- A hand lever holds an inner door shut by turning its steel tongue behind a fixed steel strap. This piece is the tongue's sliding face and must never come off.
- Datum: the lever's turning axis and the tongue's centreline.
- Tongue: 10 mm wide, 2 mm thick, from 22 to 35 mm out, with a 4 mm hole at 30 mm.
- Strap: covers 24.5 to 35.5 mm out; its inner face is 1.5 mm in front of the tongue.
- With the lever shut, one leg of the strap stands 8.5 mm from the centreline and stops the turn.
- Behind the tongue, 6 mm is free with the lever shut, but only 2 mm as it swings over the door's rim.
- Load: about 35 N on the strap, sliding through a quarter turn by hand, without grease.
- Damp air, ethanol wipes.
- 2,000 a year.

Dry sliding on steel calls for acetal. It doesn't bond to the tongue, so I mould it over the steel: plastic fills the 4 mm hole and keys the sleeve on without a screw or glue.

It is 17 mm wide, so its flank meets the strap's leg at 8.5 mm and ends the turn. Front and back walls are 1.5 mm, which brings the front just to the strap and clears the rim by 0.5 mm. The sleeve runs from 23 to 39 mm out, closing 4 mm over the tongue's end.

The front face keeps a flat 8 mm wide. Under 35 N, over 10.5 mm of strap, that is 0.4 MPa. Beside the flat, both long edges slope back 1.5 mm. The one that leads as the lever shuts takes the sleeve under the strap; from the other side the strap's leg bars the way. The tip slopes back 1.6 mm as well.

The section is widest at mid thickness, where the mould parts, and both halves draw freely.

The model, in FreeCAD:

```python
"""Sleeve. Moulded over the lever's tongue; its bevels lead it under the strap.

x runs out from the lever's turning axis, y across from the tongue's centreline
and z to the front; the middle of the tongue's thickness lies at z = -2.
"""

import FreeCAD as App
import Part
from FreeCAD import Vector

HEAVY = 2
JOGGLE = 3
LEVER_TIP = 10
SLEEVE_X, SLEEVE_W, SLEEVE_WALL, SLEEVE_PARTING = 23, 17, 1.5, HEAVY / 2 - JOGGLE

# the lever's tongue, from just outside the sleeve to its tip
tongue = Part.makeBox(13, LEVER_TIP, HEAVY, Vector(SLEEVE_X - 1, -LEVER_TIP / 2, -JOGGLE))
key = Part.makeCylinder(2, HEAVY + 2, Vector(SLEEVE_X + 7, 0, -JOGGLE - 1))  # keys the sleeve
tongue = tongue.cut(key)

half, thick = SLEEVE_W / 2, HEAVY / 2 + SLEEVE_WALL
side = [(half - 0.1, -thick), (half, 0), (half - 0.05, thick - 1.5), (half - 4.5, thick)]
corners = side + [(-y, z) for y, z in side[::-1]]
points = [Vector(SLEEVE_X, y, SLEEVE_PARTING + z) for y, z in corners]
sleeve = Part.Face(Part.makePolygon(points + points[:1])).extrude(Vector(16, 0, 0))

# the bevel on top of the far end falls 1.6 in 4
x, top = SLEEVE_X + 12, SLEEVE_PARTING + thick
points = [
    Vector(x - 5, -half, top + 2),
    Vector(x + 5, -half, top - 2),
    Vector(x + 5, -half, top + 2),
]
bevel = Part.Face(Part.makePolygon(points + points[:1])).extrude(Vector(0, SLEEVE_W, 0))

result = sleeve.cut(bevel).cut(tongue)
Part.show(result)
```
